- Fixed head of a mast; a turning carriage stands on it. 2,000 a year, indoors.
- Datum: mast axis, top end of the mast tube z = 0, x forward.
- Mast tube: 50.8 mm, with M3 threads at 60° and 150°, z = −15. A 43 mm ball way continues through.
- Two bearings, 65 × 7, with undersides at z = 7 and 24. A steel keeper lies on the upper one, screwed at (−29, ±25), z = 31.
- Gear sector, 57 mm pitch radius, screwed at (−44, ±13), z = 34.5.
- Tubes of 15.9 and 12.7 mm glued in at x = −92 and −71, ending at z = 9.
- M5 catch screw from the front at z = 37, with a loose nut.
- Four 3 mm leads leave downward; a lid closes the top at z = 43.5, held by a 2.2 mm screw from each side at x = −28, z = 37.
- Loads: 1.7 N·m overhang, 1.8 N·m pan torque, 112 N upward when lifted.

So many seats at different heights suit one moulding, and ABS is strong enough for the bearing loads. The overhang puts 1,700/17 = 100 N on each bearing, or 0.2 MPa on its 65 × 7 mm seat.

The bearing seat is the exception to straight moulding. Over its 24 mm depth, 0.6° of draft would change the diameter by 0.5 mm, too much for a press fit. So it is moulded undersize and bored to 64.95 mm.

The mast's socket hangs from the foot of the bearing tower as a separate collar, with a ring-shaped recess between them. That keeps the tower's wall near 3 mm. Only the lower bearing's shoulder stays thick, about 6 × 6 mm in section, and may sink: check on the first mouldings that its face is flat.

Pan torque pushes the sector sideways with 1.8/0.057 = 32 N, on posts 39.5 mm tall. Ribs tie these to the tower and to each other.

The catch screw's nut drops between two cheeks, so it needs no insert. Two 12 mm floor holes let the leads out. Side holes are drilled in a jig.

The model, in build123d:

```python
"""Pan housing. Here z is measured from the floor: the mast tube's top end, z = 0 in the brief, lies at z = 711."""

import math
from build123d import *

WALL = 2.5
DRAFT = 0.6
SHOW_DRAFT = 1
BORE = 43
TUBE_D = 50.8
PILOT = 2.3
CLEAR = 3.3
BOSS_D = 5.9
SMALL_PILOT = 1.75
GRIP = 0.05
MAST_TOP = 711
RODS = [(-92, 15.875), (-71, 12.7)]
ROD_WALL = 1
ROD_Z1 = 720
MAST_SCREWS, MAST_SCREW_Z = [60, 150], 696
HOUSING_Z0, HOUSING_Z1, HOUSING_R, COLLAR_D, COLLAR_Z = 703, 754.5, 41.5, 59.6, 690
HOUSING = [(-106, -HOUSING_R, 14), (HOUSING_R, -HOUSING_R, HOUSING_R), (HOUSING_R, HOUSING_R, HOUSING_R), (-106, HOUSING_R, 14)]
BEARING_D = 65
BEARING_W = 7
BEARING_Z = (718, 735)
TOWER_TOP = BEARING_Z[1] + BEARING_W
KEEPER_SCREWS = [(-29, -25), (-29, 25)]
KNOB_Z = 748
LID_SCREW_X = -28
SECTOR_Z = 745.5
SECTOR_SCREWS = [(-44, -13), (-44, 13)]
FLOOR_HOLES = [(-54, -27), (-54, 27)]


def polar(radius, angle, centre=(0, 0)):
    return (centre[0] + radius * math.cos(math.radians(angle)), centre[1] + radius * math.sin(math.radians(angle)))


def lean(depth, draft=DRAFT):
    """How far a drafted wall moves over a depth."""
    return abs(depth) * math.tan(math.radians(draft))


def bends(corners, closed):
    """Each corner with its radius and the ways in and out."""
    points = [Vector(x, y) for x, y, _ in corners]
    for k, point in enumerate(points):
        before, after = (point - points[k - 1]).normalized(), (points[(k + 1) % len(points)] - point).normalized()
        if not closed and k in (0, len(points) - 1):
            before = after = after if k == 0 else before
        yield point, corners[k][2], before, after


def shifted(corners, left, closed=True):
    """The same line, moved to its left."""
    moved = []
    for point, radius, u, v in bends(corners, closed):
        point += Vector(-u.Y - v.Y, u.X + v.X) * (left / (1 + u.dot(v)))
        moved.append((point.X, point.Y, radius and max(radius - math.copysign(1, u.cross(v).Z) * left, 0)))
    return moved


def outline(corners, inset=0):
    """A polygon with rounded corners, drawn in by inset."""
    if sum(a[0] * b[1] - b[0] * a[1] for a, b in zip(corners, corners[1:] + corners[:1])) < 0:
        corners = corners[::-1]
    arcs = []
    for point, radius, u, v in bends(shifted(corners, inset), True):
        half = math.radians(u.get_angle(v)) / 2
        reach = radius * math.tan(half)
        arcs.append((point - u * reach, point + (v - u).normalized() * radius * (1 / math.cos(half) - 1) if radius else None, point + v * reach))
    with BuildSketch() as sketch:
        with BuildLine():
            for (start, middle, end), following in zip(arcs, arcs[1:] + arcs[:1]):
                if middle:
                    ThreePointArc(start, middle, end)
                if (following[0] - end).length > 1e-6:
                    Line(end, following[0])
        make_face()
    return sketch.sketch


def lane(path, right, left):
    """The strip between two offsets of an open path."""
    return outline(shifted(path, right, False) + shifted(path, left, False)[::-1])


def discs(d, points=((0, 0),), bore=0):
    with BuildSketch() as sketch:
        with Locations(*points):
            Circle(d / 2)
            if bore:
                Circle(bore / 2, mode=Mode.SUBTRACT)
    return sketch.sketch


def slots(width, height, points, radius=0):
    with BuildSketch() as sketch:
        with Locations(*points):
            RectangleRounded(width, height, radius) if radius else Rectangle(width, height)
    return sketch.sketch


def prisms(sketch, z0, z1, draft=DRAFT, edge=0):
    """The sketch carried from z0 to z1, narrowing by the draft, its far edge rounded."""
    solids, way = [], math.copysign(1, z1 - z0)
    for face in sketch.faces():
        solid = Solid.extrude(face, (0, 0, z1 - z0))
        if draft:
            solid = solid.draft([f for f in solid.faces() if abs(f.normal_at().Z) < 0.01], Plane((0, 0, 0), z_dir=(0, 0, way)), draft)
        if edge:
            solid = solid.fillet(edge, solid.faces().sort_by(Axis.Z)[-1 if way > 0 else 0].outer_wire().edges())
        solids.append(solid.moved(Pos(0, 0, z0)))
    return solids


def pad(sketch, z0, z1, draft=DRAFT, edge=0):
    add(prisms(sketch, z0, z1, draft, edge))


def pocket(sketch, z0, z1, draft=DRAFT, edge=0):
    add(prisms(sketch, z0, z1, draft, edge), mode=Mode.SUBTRACT)


def pierce(sketch, z0, z1):
    pocket(sketch, z0, z1, 0)


def bosses(points, root, tip, pilot=PILOT):
    """Screw bosses, cored for a thread-forming screw."""
    way = math.copysign(1, tip - root)
    pad(discs(BOSS_D + 2 * lean(tip - root), points), root - way * 0.5, tip)
    pocket(discs(pilot, points), tip, tip - way * min(abs(tip - root) + 0.3, 22))


def hole(at, along, d, depth, tap=False):
    """A hole that is drilled in a jig; a tapped one has its thread's diameter."""
    return {"at": tuple(at), "along": tuple(along), "d": d, "depth": depth, "tap": tap}


def radial(radius, angle, z, d, depth, centre=(0, 0), tap=False):
    return hole((*polar(radius, angle, centre), z), (*polar(-1, angle), 0), d, depth, tap)


def drill(holes):
    if holes:
        add([Solid.make_cylinder(h["d"] / 2, h["depth"], Plane(h["at"], z_dir=h["along"])) for h in holes], mode=Mode.SUBTRACT)


NUT_X = HOUSING_R - WALL - 0.4  # outer face of the thumb screw's nut
HOUSING_HOLES = ([radial(HOUSING_R + 1, 0, KNOB_Z, 5.3, 13)] + [radial(COLLAR_D / 2 + 1, a, MAST_SCREW_Z, CLEAR, 6.5) for a in MAST_SCREWS]
                 + [hole((LID_SCREW_X, side * HOUSING_R, KNOB_Z), (0, -side, 0), SMALL_PILOT, 7) for side in (-1, 1)])
holes = HOUSING_HOLES
bored = True

floor, ledge = HOUSING_Z0 + 3, MAST_TOP + 3
with BuildPart() as housing:
    pad(outline(HOUSING), HOUSING_Z1, HOUSING_Z0, SHOW_DRAFT, edge=3)
    pocket(outline(HOUSING, WALL), HOUSING_Z1, floor, SHOW_DRAFT, edge=1)
    pad(discs(BEARING_D + 6.5), floor - 0.5, TOWER_TOP)  # bearing tower
    pocket(discs(BEARING_D - 0.4), TOWER_TOP, BEARING_Z[0])
    if bored:
        pierce(discs(BEARING_D - GRIP), TOWER_TOP, BEARING_Z[0])
    pocket(discs(BEARING_D - 6), BEARING_Z[0], ledge)
    pocket(discs(BEARING_D + 0.6), HOUSING_Z0, MAST_TOP + 1)
    pad(discs(COLLAR_D + 0.2), MAST_TOP + 1.5, COLLAR_Z)
    pocket(discs(TUBE_D + 0.35 + 2 * lean(MAST_TOP - COLLAR_Z)), COLLAR_Z, MAST_TOP)
    pierce(discs(BORE), MAST_TOP, ledge)
    pad(slots(7, 2.6, [(NUT_X - 2.3, side * 5.1) for side in (-1, 1)]), floor - 0.5, HOUSING_Z1 - 0.5)  # the nut lies between two cheeks, on a pip
    pad(slots(1.8, 4, [(BEARING_D / 2 + 1.6, 0)]), TOWER_TOP - 0.5, KNOB_Z - 4.7)
    pad(slots(3, 9, [(HOUSING[0][0] + 3, 0)]), floor - 0.5, ROD_Z1)
    pad(slots(8, 3.4, [(LID_SCREW_X, side * (HOUSING_R - 3.6)) for side in (-1, 1)]), floor - 0.5, HOUSING_Z1 - 0.5)
    for x, y in SECTOR_SCREWS:  # ribs tie the sector's posts to the tower
        pad(lane([(x, y, 0), (*polar(BEARING_D / 2 + 1.5, math.degrees(math.atan2(y, x))), 0)], -1.1, 1.1), floor - 0.5, TOWER_TOP - 2)
    pad(lane([(*point, 0) for point in SECTOR_SCREWS], -1.1, 1.1), floor - 0.5, TOWER_TOP - 2)
    bosses(SECTOR_SCREWS, floor, SECTOR_Z)
    pocket(discs(3.4, SECTOR_SCREWS), HOUSING_Z0, SECTOR_Z - 23)
    bosses(KEEPER_SCREWS, floor, TOWER_TOP)
    pocket(discs(3.4, KEEPER_SCREWS), HOUSING_Z0, TOWER_TOP - 23)
    for x, d in RODS:
        pad(discs(d + 5, [(x, 0)]), floor - 0.5, ROD_Z1 + 2)
    for x, d in RODS:
        pocket(discs(d + 0.1 + 2 * lean(ROD_Z1 - HOUSING_Z0), [(x, 0)]), HOUSING_Z0, ROD_Z1)
        pierce(discs(d - 2 * ROD_WALL, [(x, 0)]), ROD_Z1, ROD_Z1 + 2)
    pierce(discs(12, FLOOR_HOLES), HOUSING_Z0, floor)
    drill(holes)

result = housing.part
```
